A camera head's roll motor hangs from a horizontal beam by a hollow bow, split down its middle plane. Design the near half; two a year.

Datum: the middle of the tenon's root, on the motor foot's top; x forward, y up.

- Tenon on the foot: 52.9 along x, 32.9 across, 44 high, corners R7. M6 threads in its sides at (15, 16) and (−1, 32).
- Beam: extrusion 60 high, 40 wide, up to 0.3 oversize, axis at y = 334, running forward from x = 32. Cross holes at (91, 346) and (161, 346).
- The far half has M6 threads at those two points and at (74, 248) and (20, 126).

A 6 mm cable leaves the beam's rear end and must reach the tenon's 10 mm bore, which opens in its top at x = −19, midway across.

The load is 500 N, acting at x = 440, doubled by jolts. The camera sweeps a 410 mm radius about (512, −74). It is used outdoors and should be light.

The bow must grip a beam and a tenon and hide a cable, so I mill each half from 32 mm aluminium plate, open at the parting face. Everything inside is then cut from one side.

A groove 60.5 mm high and 19.8 deep takes half the beam as extruded. A pocket 16.25 deep takes half the tenon. Between them the middle is hollowed 24 mm deep, leaving an 8 mm outer web. This saves weight and makes the cable's channel, which the cable enters through a notch in the back edge.

The curve leans forward from foot to beam and stays clear of the camera's sweep. It is slimmest, about 60 mm, near x = 73, where the moment is 500 × 0.367 = 184 N m. Counting only the two halves' webs, 52 mm deep after the 8 mm edge chamfers, the stress is about 25 MPa, or 51 MPa with jolts.

Six counterbored M6 holes sink the heads. Posts 18 mm thick carry the two screws that cross the hollow.

The halves must squeeze before they meet. Two grooves 20 mm deep would make 40.0 mm, the width of the smallest beam, and two pockets of 16.45 mm would make 32.9 mm, that of the tenon, so the halves could meet before they squeezed either. The far half keeps those depths. The near half's groove and pocket are 0.2 mm shallower, so the halves stay at least 0.2 mm apart there and clamp. The posts stand apart too, so their two screws go in last, tightened only lightly and held by threadlocker.

Rain gets into the hollow. The two halves' notches leave a 14 mm square hole round the 6 mm cable, in an edge that faces partly upward, and the hollow leads water down to the tenon's bore, which opens into the motor. So the cable is sealed into that 10 mm bore with silicone, flush with the tenon's top, before the halves are closed. A drain 6 mm high and 8 deep, through the back edge and level with that top, lets the water out.

The model, in build123d:

```python
"""Near bow half. The brief's datum lies at (-396, 74) here, and the parting face on z = 0."""

import math
from build123d import *

DRIVE_FLAT = 60
DRIVE_L = 86
FOOT_T = 14
TENON = (53, 33, 44)
TENON_AT = -50
TENON_SCREWS = [(16, -35), (32, -51)]
BOW_PLAY = 0.5
BOW_GRIP = 0.2  # the near half's groove and pocket are so much shallower, so that the halves clamp before they meet
PAN_BEAM = (40, 60)
PAN_BEAM_SCREWS = (-305, -235)
ROLL_X, ROLL_DROP, BOW_T, BOW_CHAMFER, BOW_WALL = -346, 458, 32, 8, 5
X = Vector(1, 0, 0)
Y = Vector(0, 1, 0)
Z = Vector(0, 0, 1)
ADD = Mode.ADD
CUT = Mode.SUBTRACT
UP = (Align.CENTER, Align.CENTER, Align.MIN)


def about(size, middle=0):
    return middle - size / 2, middle + size / 2


def outline(points):
    """A closed sketch through (u, v) or (u, v, corner radius)."""
    with BuildSketch(mode=Mode.PRIVATE) as sketch:
        Polygon(*[p[:2] for p in points], align=None)
        for radius in {p[2] for p in points if len(p) > 2 and p[2]}:
            corners = [p[:2] for p in points if p[2:] == (radius,)]
            fillet([v for v in sketch.vertices() if any(math.dist((v.X, v.Y), c) < 1e-6 for c in corners)], radius)
    return sketch.sketch


def prism(points, span, along="z", mode=ADD):
    """An outline, extruded over a span: (x, y) along z, (x, z) along y or (y, z) along x."""
    plane, way = {"z": (Plane.XY, Z), "y": (Plane.XZ, Y), "x": (Plane.YZ, X)}[along]
    sketch = outline(points) if isinstance(points, list) else points
    with Locations(Location()):
        extrude(Pos(way * span[0]) * (plane * sketch), span[1] - span[0], dir=way, mode=mode)


def oblong(u, v, r=0):
    return [(u[0], v[0], r), (u[1], v[0], r), (u[1], v[1], r), (u[0], v[1], r)]


def block(x, y, z, r=0, along="z", mode=ADD):
    """A block between limits, with the edges along one axis rounded."""
    u, v, span = {"z": (x, y, z), "y": (x, z, y), "x": (y, z, x)}[along]
    prism(oblong(u, v, r), span, along, mode)


def pegs(d, points, way, length, mode=ADD):
    with Locations(*[Plane(p, z_dir=way) for p in points]):
        Cylinder(d / 2, length, align=UP, mode=mode)


def holes(d, points, way, depth):
    pegs(d, points, way, depth, CUT)


def counterbored(size, points, way, depth, sink):
    clear, head = {4: (4.5, 8), 6: (6.6, 11), 8: (9, 15), 10: (11, 18), 16: (17.5, 26)}[size]
    holes(clear, points, way, depth)
    holes(head, points, way, sink)


BOW_FOOT, BOW_BEAM = DRIVE_FLAT + FOOT_T, ROLL_DROP + TENON_AT
BOW_BACK = [(-336, 356), (-420, 226), (ROLL_X - DRIVE_L - 8, BOW_FOOT)]
BOW_FRONT = [(ROLL_X, BOW_FOOT), (ROLL_X - 3, 160), (-306, 298), (-206, BOW_BEAM - 40)]
BOW_TOP = BOW_BEAM + 48
BOW_TENON_SCREWS = [(ROLL_X + z, BOW_FOOT + x) for x, z in TENON_SCREWS]
BOW_SCREWS = [(x, BOW_BEAM + 12) for x in PAN_BEAM_SCREWS] + [(-322, 322), (-376, 200)]
BOW_PORT_Y = 270
BOW_ROOM = [(-424, BOW_FOOT + TENON[2] + 4, 8), (-360, BOW_FOOT + TENON[2] + 4, 8), (-358, 190, 150), (-335, 272, 150), (-268, 352, 8), (-326, 352, 12), (-385, 272, 200), (-414, 200, 200)]


def bow_outline():
    with BuildSketch(mode=Mode.PRIVATE) as sketch:
        with BuildLine():
            Polyline(BOW_FRONT[-1], (BOW_FRONT[-1][0], BOW_TOP), (BOW_BACK[0][0], BOW_TOP), BOW_BACK[0])
            ThreePointArc(*BOW_BACK)
            Polyline(BOW_BACK[-1], *BOW_FRONT[:2])
            ThreePointArc(*BOW_FRONT[1:])
        make_face()
        fillet(sketch.vertices().sort_by_distance(BOW_BACK[0])[0], 30)
        fillet(sketch.vertices().sort_by_distance(BOW_FRONT[1])[0], 200)
    return sketch.sketch


near = True

side = bow_outline()
with BuildPart() as half:
    prism(side, (0, BOW_T))
    chamfer(half.faces().sort_by(Axis.Z)[-1].edges(), BOW_CHAMFER)
    prism(BOW_ROOM, (0, BOW_T - BOW_WALL - 3), mode=CUT)
    pegs(18, BOW_SCREWS[2:], Z, BOW_T - BOW_WALL)
    block((BOW_BACK[0][0] - 20, 0), about(PAN_BEAM[1] + BOW_PLAY, BOW_BEAM), (0, PAN_BEAM[0] / 2 - BOW_GRIP * near), mode=CUT)
    block(about(TENON[0], ROLL_X + TENON_AT), (BOW_FOOT - 20, BOW_FOOT + TENON[2] + 16), (0, TENON[1] / 2 - 0.05 - BOW_GRIP * near), 7, mode=CUT)
    block((-430, -370), about(14, BOW_PORT_Y), (0, 7), mode=CUT)
    block((-450, -420), about(6, BOW_FOOT + TENON[2] + 3), (0, 8), mode=CUT)  # drain, level with the tenon's top
    counterbored(6, [(*p, BOW_T) for p in BOW_TENON_SCREWS + BOW_SCREWS * near], -Z, BOW_T, 7)
    if not near:
        holes(6, BOW_SCREWS, Z, BOW_T)
        mirror(about=Plane.XY, mode=Mode.REPLACE)

result = half.part
```
